- Holds a valve's bonnet down on its metal seal, and carries the screwed-on actuator, which must come off without disturbing that seal.
- Datum: the face that presses on the bonnet's 20 mm flange. The bonnet's 12 mm sleeve rises inside to 4.0.
- Body: M22 x 1 inside thread, open at the top at 7.0; the body is 28 mm square.
- Actuator: M16 x 1 spigot, 8 mm long, with a shoulder 38 mm across that lands at 14.5 and is tightened to 10 N m.
- A spanner must hold this part between body and actuator.
- Clamp force 11 kN from 30 N m. It must not turn the bonnet, which lies on thin foils.
- The actuator pulls up with 1,290 N.
- Indoor air, -10 to 80 °C; 2,000 a year.

The clamp force depends on friction: 30 N m on M22 gives 11 kN only at a factor of about 0.12. Stainless on stainless would also gall. So the nut is turned from 304, and its outer thread and end face are silvered; the silvered end slips on the bonnet.

The clamp force goes from the end face straight into the outer thread. The relief groove above that thread, 20.5 mm outside and 16 mm inside, takes the tightening torque: 30 N m on a section modulus of 1,060 mm³ makes 28 MPa.

The M16 thread runs right through, which also clears the bonnet's sleeve. The outer thread is 6 mm long and ends in a 2 mm relief.

The hexagon is 27 mm across flats with its corners turned to 29.5 mm. It starts at 8, 1 mm above the body, and ends at 14.5 as the actuator's landing face. That leaves 6.5 mm for the spanner. It must be a thin one, of 6 mm: common 27 mm spanners don't enter the 7.5 mm between body and actuator.

The model, in OpenSCAD:

```openscad
// Bonnet nut.

$fn = 96;

PITCH = 1;  // of both threads
RELIEF_W = 2;  // thread reliefs
BEAD_Z = 16;
FOIL = 0.06;
PLIES = 5;
BONNET_NOSE_H = 1.9;
BONNET_FLANGE_H = 2.8;
NUT_THREAD = 22;  // M22 x 1 into the body
SPIGOT_THREAD = 16;  // M16 x 1 for the actuator
NUT_AF = 27;
NUT_D = 29.5;
NUT_HEX_Z = 29;
NUT_CHAMFER = 0.6;
CYLINDER_Z = 35.5;
BONNET_Z = BEAD_Z + PLIES * FOIL;
NUT_Z = BONNET_Z + BONNET_NOSE_H + BONNET_FLANGE_H;
eps = 0.01;

// Diameter of a fine thread's relief groove.
function relief(thread) = thread - 1.5 * PITCH;

head = NUT_HEX_Z - NUT_Z;
top = CYLINDER_Z - NUT_Z;

// Turned shape of the nut, with its chamfers.
module blank() {
    rotate_extrude()
        polygon([
            [0, 0],
            [NUT_THREAD / 2 - NUT_CHAMFER, 0],
            [NUT_THREAD / 2, NUT_CHAMFER],
            [NUT_THREAD / 2, head - RELIEF_W],
            [relief(NUT_THREAD) / 2, head - RELIEF_W],
            [relief(NUT_THREAD) / 2, head],
            [NUT_D / 2 - NUT_CHAMFER, head],
            [NUT_D / 2, head + NUT_CHAMFER],
            [NUT_D / 2, top - NUT_CHAMFER],
            [NUT_D / 2 - NUT_CHAMFER, top],
            [0, top]
        ]);
}

module nut() {
    difference() {
        intersection() {
            blank();
            translate([0, 0, -eps])
                cylinder(r = NUT_AF / 2 / cos(30), h = top + 2 * eps, $fn = 6);
        }
        translate([0, 0, -eps])
            cylinder(d = SPIGOT_THREAD, h = top + 2 * eps);
    }
}

nut();
```
